In a motorised coin bank this part closes the front of the gear room, keeps coins at least 1 mm thick out of it and guides the works; positions run back from the shell's seam, right from its centre and up from the table. The shell's opening is 77 mm wide and runs from 2 to 73 high, its corners cut off by 0.7 mm at 45°, with a tower from 7.5 left to 36.1 right up to 90, and screw bosses for 2.6 × 8 screws end 19 back at 2.4 left and 31 right, 85 high, and 11 and 15 back at 33.7 left and right, 49 high; the drawer's rear end reaches 10 back and 37.7 high. It must hold a 5 mm arm shaft in open slots 5.5 back and 57.5 high, guide an 11 mm wide slider centred 12 right with its front 17 back, keep the slider's yoke on its crank pin between 67 and 86 high, and stop the shaft's 14 mm lever just above its rest at 25° upward, against about 6 N; 100,000 a year.

One ABS moulding, drawn fore and aft, can do all of this, because every guide can stand on its back as a rib. The plate is 1.5 mm thick and has 0.2 mm round it in the opening. Its two upper outer corners have a radius of 1.2 mm, which clears the shell's cut corners by over 0.2 mm; with the 0.3 mm of the plate's other corners, they would run about 0.1 mm into them.

At the drawer it steps back as a roof 0.3 to 0.4 mm above the box, then runs down 0.6 mm behind it, so no coin gets past.

The bosses lie 11 to 19 mm deep, too far for 8 mm screws from the face. Each screw therefore sits at the bottom of a well, 8 mm across, with a 1.4 mm floor.

Two tabs with 5.3 mm hollows close the shaft's slots. Ribs either side of the slider leave it nearly 0.4 mm of play a side, 0.2 mm at their root and the rest from their draft, and others stand 0.2 mm in front of it. A cross rib with its underside at 63.5 mm at the tip meets the lever about 0.6° past its rest.

The model, in FreeCAD:

```python
"""Mechanism plate."""

import math
import FreeCAD as App
import Part
from FreeCAD import Vector

SIDES = (1, -1)
WALL, RIB, PLAY = 1.5, 1.3, 0.2
DRAFT = 0.6  # degrees, on ribs, bosses and pockets
RUN = 0.3  # play between two mouldings that slide or turn on each other
GRIP = 0.03  # by which the apron's roof is thicker at its front
LEAD_IN = 0.3
CORNER_R = 1.2  # on the plate's two upper outer corners, to clear the shell's cut ones
SINK = 0.5  # how far a feature starts inside the wall that carries it
CLEAR_D = 2.9
WELL_D, WELL_BORE, WELL_FLOOR = 8, 5.6, 1.4
HALF = 40
TOP = 74.5
WINDOW_Z = (4, 38)
DRAWER_BACK = 10
TOWER_X = (-9, 37.6)
TOWER_TOP = 91.5
PLATE_SCREWS = [(-2.4, 85, 19), (31, 85, 19), (-33.7, 49, 11), (33.7, 49, 15)]  # x, z, and y of the boss
APRON_Y, APRON_T, APRON_HALF, APRON_BOTTOM = DRAWER_BACK + 2 * RUN, 1.2, 38, 2.8
PLATE_BOTTOM = WINDOW_Z[1] + 0.1
MOTOR_Z = 52
WORM_MODULE = 0.5
WORM_PITCH_D = 5
WORM_WHEEL_TEETH = 24
PINION_TEETH = 10
WHEEL_TEETH = 30
FAST_MODULE = 0.6
SLOW_MODULE = 0.8
WORM_WHEEL = (0, MOTOR_Z + (WORM_PITCH_D + WORM_MODULE * WORM_WHEEL_TEETH) / 2)
MIDDLE = (WORM_WHEEL[0] + FAST_MODULE * (PINION_TEETH + WHEEL_TEETH) / 2, WORM_WHEEL[1])
CRANK = (MIDDLE[0], MIDDLE[1] + SLOW_MODULE * (PINION_TEETH + WHEEL_TEETH) / 2)
SLIDER_Y = (17, 19.5)
STEM_W = 11
LEVER_STOP_Y, LEVER_STOP_Z = 15.5, 63.4  # end of the rib that stops the lever, and its underside at the root
UPPER_GUIDE_Z = (61, 66)
YOKE_RIB_Z = (68, 85)
KEEPER_Y, GUIDE_HALF = SLIDER_Y[0] - PLAY, STEM_W / 2 + PLAY
ARM = (5.5, 57.5)
SHAFT_D = 5

Y_AXIS = Vector(0, 1, 0)


def prism(points, way):
    """Extrudes a closed polygon."""
    return Part.Face(Part.makePolygon(points + points[:1])).extrude(way)


def pad(u0, u1, v0, v1, start, end):
    """A block along y. It has its size in x and z at the start, and narrows toward the end by the draft."""
    u0, u1 = min(u0, u1), max(u0, u1)
    d = (end - start) * math.tan(math.radians(DRAFT))
    return Part.makeWedge(u0, start, v0, v0 + d, u0 + d, u1, end, v1, v1 - d, u1 - d)


def round_pad(x, z, diameter, start, end, draft_angle=DRAFT):
    """A round boss or pocket along y, which narrows toward the end by the draft."""
    d = (end - start) * math.tan(math.radians(draft_angle))
    return Part.makeCone(diameter / 2, diameter / 2 - d, end - start, Vector(x, start, z), Y_AXIS)


def apron_section(y, grow):
    """The apron's outline across y, with rounded lower corners."""
    r = 1 + grow
    c, low, high = APRON_HALF - 1, APRON_BOTTOM + 1, TOP + grow
    m = r * math.sqrt(0.5)
    a, b = Vector(-c, y, low - r), Vector(c, y, low - r)
    right, left = Vector(c + r, y, low), Vector(-c - r, y, low)
    top_right, top_left = Vector(c + r, y, high), Vector(-c - r, y, high)
    curves = [
        Part.LineSegment(a, b),
        Part.Arc(b, Vector(c + m, y, low - m), right),
        Part.LineSegment(right, top_right),
        Part.LineSegment(top_right, top_left),
        Part.LineSegment(top_left, left),
        Part.Arc(left, Vector(-c - m, y, low - m), a),
    ]
    return Part.Wire([curve.toShape() for curve in curves])


def apron():
    """A roof over the drawer's rear end, and a wall behind it."""
    roof, back = WINDOW_Z[1], APRON_Y + APRON_T
    corners = [(0, PLATE_BOTTOM), (APRON_Y, roof), (APRON_Y, APRON_BOTTOM), (back, APRON_BOTTOM), (back, roof + APRON_T), (0, PLATE_BOTTOM + APRON_T + GRIP)]
    hood = prism([Vector(-HALF, y, z) for y, z in corners], Vector(2 * HALF, 0, 0))
    grow = back * math.tan(math.radians(DRAFT))
    return hood.common(Part.makeLoft([apron_section(0, grow), apron_section(back, 0)], True, True))


inset = WALL + PLAY
x0, x1, half, top = TOWER_X[0] + inset, TOWER_X[1] - inset, HALF - inset, TOP - inset
front = [(-half, PLATE_BOTTOM), (half, PLATE_BOTTOM), (half, top), (x1, top), (x1, TOWER_TOP - inset), (x0, TOWER_TOP - inset), (x0, top), (-half, top)]
plate = prism([Vector(x, 0, z) for x, z in front], Vector(0, WALL, 0))
# the upper outer corners come last, with their larger radius
for outer, radius in ((False, LEAD_IN), (True, CORNER_R)):
    edges = [
        e for e in plate.Edges
        if e.BoundBox.YLength > WALL / 2
        and (abs(e.CenterOfMass.x) > half - SINK and abs(e.CenterOfMass.z - top) < SINK) == outer
    ]
    plate = plate.makeFillet(radius, edges)
plate = plate.fuse(apron()).removeSplitter()

# two tabs close the bearings of the arm shaft
for side in SIDES:
    plate = plate.fuse(pad(side * (half - SINK), side * (HALF - PLAY / 2), ARM[1] - SHAFT_D / 2, ARM[1] + SHAFT_D / 2, 0, ARM[0] - WALL))
plate = plate.cut(Part.makeCylinder((SHAFT_D + RUN) / 2, 2 * HALF, Vector(-HALF, ARM[0], ARM[1]), Vector(1, 0, 0)))

# cups along y, open at the plate's face, whose floors the screws draw down on their seats
for x, z, y in PLATE_SCREWS:
    plate = plate.fuse(round_pad(x, z, WELL_D, SINK, y))
    plate = plate.cut(round_pad(x, z, WELL_BORE, 0, y - WELL_FLOOR))
    plate = plate.cut(Part.makeCylinder(CLEAR_D / 2, y, Vector(x, 0, z), Y_AXIS))
    plate = plate.cut(round_pad(x, z, WELL_BORE + 2 * SINK, 0, 2 * SINK, 45))

# the slider's upper guide, and a rib that keeps its yoke on the crank pin
for side in SIDES:
    edge = CRANK[0] + side * GUIDE_HALF
    plate = plate.fuse(pad(edge, edge + side * WALL, *UPPER_GUIDE_Z, WALL, SLIDER_Y[1]))
    plate = plate.fuse(pad(edge + side * SINK, edge - side * WALL, UPPER_GUIDE_Z[0] + 1.7, UPPER_GUIDE_Z[1] - 1.7, WALL, KEEPER_Y))
    lead_in = [(edge, SLIDER_Y[1] - 1), (edge + side * 0.6, SLIDER_Y[1]), (edge, SLIDER_Y[1])]
    plate = plate.cut(prism([Vector(x, y, UPPER_GUIDE_Z[0]) for x, y in lead_in], Vector(0, 0, UPPER_GUIDE_Z[1] - UPPER_GUIDE_Z[0])))
plate = plate.fuse(pad(CRANK[0] - RIB / 2, CRANK[0] + RIB / 2, *YOKE_RIB_Z, WALL, KEEPER_Y))
# a rib stops the lever just past its rest
plate = plate.fuse(pad(CRANK[0] - GUIDE_HALF - SINK, CRANK[0] + GUIDE_HALF + SINK, LEVER_STOP_Z, LEVER_STOP_Z + RIB, WALL, LEVER_STOP_Y))

result = plate.removeSplitter()
Part.show(result)
```
